- Clamps a live copper stud to an insulating bar, one on each side, and screens the sharp edges of stud, slot and washer against discharges in oil.
- The stud is M24 x 1.5, threaded for 18 mm from each face of the bar, and runs on through as a 22 mm end with flats. On the inner side only its two round flanks carry thread.
- The bar is 50 mm wide. Its inner face has a washer seat 37 mm across.
- Depth available on either side is 25 mm: a bridge sweeps past inside, a cable lug sits outside. At one stud a copper link takes the lug's place and leaves 23.5 mm.
- Neighbouring bars stand 30° apart, their inner faces 195 mm from the cage's axis. Keep at least 35 mm of oil between neighbours.
- It must be tightened with the stud's end in the way.
- 10,800 a year, for mineral oil at up to 105 °C.

A nut is needed here anyway, so I let the nut itself be the screen. The stud carries the load current, so the shield need not be copper. Brass C360 turns and taps quickly, which counts at 10,800 a year. It is polished and chrome plated, because a scratch or burr would spoil the screen.

It is 58 mm across, so it covers the 37 mm washer seat with 10.5 mm to spare all round and hides the bar's edges by 4 mm a side. The front edge is rounded to 8 mm and the edge at the bar to 3 mm. With that rounding, 37 mm of oil remain between neighbours inside the cage.

The thread is 16 mm long, but the rim stands 22 mm high. The end of the stud's thread thus lies sunk in a 37 mm opening, behind a rounded lip. The whole stays 3 mm inside the depth allowed, and 1.5 mm at the stud with the link.

Hexagon flats would bring back corners. Two 3 mm holes, 30 mm apart on the sunken face, take a pin spanner that fits round the stud.

CAD program (OpenSCAD, mm):

```openscad
// Contact shield.

$fn = 96;

SHIELD_D = 58;
SHIELD_T = 22;
SHIELD_RECESS_D = 37;
SHIELD_NUT_T = 16;
SPANNER_HOLE_R = 15;
TAP_D = 24;
eps = 0.01;

// Points of an arc from angle a to angle b.
function arc(centre, r, a, b, steps = 24) =
    [for (k = [0 : steps]) let (t = a + (b - a) * k / steps)
        centre + r * [cos(t), sin(t)]];

// A hole from z = 0 downward.
module drill(d, depth) {
    translate([0, 0, -depth])
        cylinder(d = d, h = depth + eps);
}

// A rounded nut that clamps the tap contact and screens its edges.
module contact_shield() {
    recess = SHIELD_RECESS_D / 2;
    difference() {
        rotate_extrude($fn = 192)
            polygon(concat(
                [[TAP_D / 2, 0]],
                arc([SHIELD_D / 2 - 3, 3], 3, -90, 0),
                arc([SHIELD_D / 2 - 8, SHIELD_T - 8], 8, 0, 90),
                arc([recess + 2, SHIELD_T - 2], 2, 90, 180),
                [[recess, SHIELD_NUT_T], [TAP_D / 2, SHIELD_NUT_T]]
            ));
        // for a pin spanner
        for (angle = [0, 180])
            rotate([0, 0, angle])
                translate([SPANNER_HOLE_R, 0, SHIELD_NUT_T])
                    drill(3, 5);
    }
}

contact_shield();
```
